- The upper half of a hand knob that turns, and sometimes lifts, a carousel of pipettes.
- Datum: the joint with the lower half, height 0. The lower half is 46.4 mm across there, with ten shallow grip grooves, one at 90° and the rest every 36°.
- The post's end stands 1.6 mm above the joint. At the joint the post is 7.88 mm across, with two flats 6.28 mm apart that face 90° and 270°; its sides narrow upward by 0.5°. It has a hole for a 2.9 mm thread-forming screw.
- That screw is 9.5 mm long, with a head 5.5 mm across and 2.4 mm high. It needs at least 7 mm in the post, and it alone holds the knob on.
- A round adhesive label, 33 mm across and 0.4 mm thick, covers the screw.
- Loads: 150 N mm torque; 15 N upward.
- Pipette handles may stand as near as radius 32.5.
- Gloved hands; wiped with 70% ethanol.
- 3,000 a year.

Gloved fingers need a rounded, grooved edge, and the screw must pull from deep enough to reach the post. I injection mould the half as a hollow ASA cap, which avoids the sink marks of a solid knob. Its wall is 1.5 mm under the label, 2.8 mm at the joint between grooves, and 1.3 mm at the thinnest behind a groove.

It is 7 mm high and keeps the 46.4 mm diameter at the joint, its widest line, so the mould parts there. That leaves about 9 mm to the nearest handle. Ten grooves, 1.25 mm deep at the joint, meet those below and lean inward with the rounded side, so they don't hold the part in the mould.

A central post, 11.2 mm across at the joint, takes the clamp load. Its keyed pocket fits the flats with 0.1 mm play and is 1.8 mm deep, 0.2 mm more than the post stands above the joint. If it were only 1.6 mm deep, a post moulded 0.1 mm long would hold the joint open by 0.1 mm and leave the lower half loose. From above, a 7 mm well sinks the screw head 3.5 mm, which leaves 1.7 mm of plastic under it and puts 7.6 mm of screw into the post.

A recess 33.4 mm across and 0.5 mm deep keeps the label's edge below the surface, away from wiping.

The part in build123d (millimetres):

```python
"""Knob cap."""

from math import radians, tan
from build123d import *

draft = 0.5
clear_d = 3.2
spigot_d = 8
spigot_flats = 6.4
spigot_h = 8.6
spigot_play = 0.1
spigot_gap = 0.2  # over the post's end, so that the screw closes the joint
knob_r, knob_half, knob_face_r, knob_arc, knob_t = 23.2, 7, 18, 8, 2
grips, grip_r, grip_depth, grip_lean, knob_label_d = 10, 6, 0.9, 19, 33
well_d = 7
well_depth = 3.5
label_sink = 0.5
ON_FLOOR = (Align.CENTER, Align.CENTER, Align.MIN)


def slant(height, angle=draft):
    return height * tan(radians(angle))


def spigot(play=0.0):
    """Two flats key both halves of the knob to the stem."""
    with BuildSketch() as outline:
        Circle(spigot_d / 2 + play)
        Rectangle(2 * spigot_d, spigot_flats + 2 * play, mode=Mode.INTERSECT)
    return outline.sketch


def knob_body(inset=0.0):
    """Half of the knob as a solid, from the seam upward."""
    with BuildPart() as body:
        with BuildSketch(Plane.XZ):
            rim, face = (knob_r - 1.4 * inset, 0), (knob_face_r - 0.6 * inset, knob_half - inset)
            with BuildLine():
                Polyline(rim, (0, 0), (0, face[1]), face)
                RadiusArc(face, rim, knob_arc - inset)
            make_face()
        revolve()
    return body.part


def knob_half_shell():
    with BuildPart() as half:
        add(knob_body())
        add(knob_body(knob_t), mode=Mode.SUBTRACT)
        with PolarLocations(knob_r - grip_depth + grip_r, grips, start_angle=90):
            Cylinder(grip_r, 3 * knob_half, rotation=(0, -grip_lean, 0), mode=Mode.SUBTRACT)
        Cone(spigot_d / 2 + 1.6, spigot_d / 2 + 1.7, knob_half, align=ON_FLOOR)
    return half.part


with BuildPart() as knob:
    add(knob_half_shell())
    extrude(spigot(spigot_play - slant(knob_half)), spigot_h - knob_half + spigot_gap, taper=draft, mode=Mode.SUBTRACT)
    with Locations((0, 0, knob_half)):
        Hole(knob_label_d / 2 + 0.2, label_sink)
        CounterBoreHole(clear_d / 2, well_d / 2, well_depth)

result = knob.part
```
